The pan is the underside of a floor-standing exhaust gas abatement unit, and it also closes the foot of both ends. Measure from the middle of its upper face, with x along the unit.

- Two mild steel rails, 25 mm square and 813 mm long, lie on it with their outer faces at y = ±228.5.
- Two 25 mm wide bearers cross between them at x = −245 and 300.
- A cross rail at each end, its outer face at x = ±406.5, leaves a 37 mm gap above the pan. No 12 mm test finger may enter there.
- The end panels reach out to x = ±408, start 41.5 mm up and must pull straight off.
- M8 bolts at (±360, ±95) hold the unit to the plant's floor.
- A 2 mm floor plate lies on the rails and closes the unit over the middle of the pan. Its 24 mm holes let a socket reach the bolts.

The complete unit may weigh 100 kg at most, so save weight where you can. It stands indoors at 20 to 30 °C. We need 100 pans a year.

One sheet can be both a flat seat for the frame and a guard at each end. I cut it by laser from 2.5 mm S235, fold up the ends, weld it to the rails and powder coat it with them.

The bends have a 2.5 mm inner radius and begin at x = ±406.5, where the rails end. Any further in, they would lift the rails off the sheet. The rims then stand 1 mm outside the end panels. They rise 40.5 mm above the seat, which overlaps the 37 mm gap by 3.5 mm and stops 1 mm below the panels, so these come straight off.

The load goes down through rails and bearers, so the middle can be open. A window of 440 × 280 mm between the bearers saves 440 × 280 × 2.5 × 7.85 × 10⁻⁶ = 2.4 kg and leaves 63.5 mm of plate inside each rail. Four 9 mm holes take the anchor bolts.

The part in CadQuery (millimetres):

```python
"""Base pan. Its ends are folded up; the bends begin where the bottom rails end.
z = 0 is its underside, 2.5 mm below the face from which the brief measures."""

import cadquery as cq

CLEAR = {4: 4.5, 5: 5.5, 6: 6.6, 8: 9}
LENGTH = 813
DEPTH = 457
PAN_T, PAN_HIGH = 2.5, 43
PAN_WINDOW = (440, 280, 20)  # under the floor plate, between the bearers: length, width, corner radius
PANEL_R = 2
ANCHORS = [(x, y) for x in (-360, 360) for y in (-95, 95)]
UP = (True, True, False)

inside = (
    cq.Workplane("XY", origin=(0, 0, PAN_T))
    .box(LENGTH + 2 * PAN_T, DEPTH, PAN_HIGH - PAN_T, centered=UP)
    .edges("|Y and <Z")
    .fillet(PAN_T)
)
pan = (
    cq.Workplane("XY")
    .box(LENGTH + 4 * PAN_T, DEPTH, PAN_HIGH, centered=UP)
    .edges("|Y and <Z")
    .fillet(2 * PAN_T)
    .cut(inside)
    .edges("|X and >Z")
    .fillet(2 * PANEL_R)
)

holes = cq.Workplane("XY").pushPoints(ANCHORS).circle(CLEAR[8] / 2).extrude(PAN_T)

length, width, corner_r = PAN_WINDOW
window = cq.Workplane("XY").rect(length, width).extrude(PAN_T).edges("|Z").fillet(corner_r)

result = pan.cut(holes).cut(window)
```
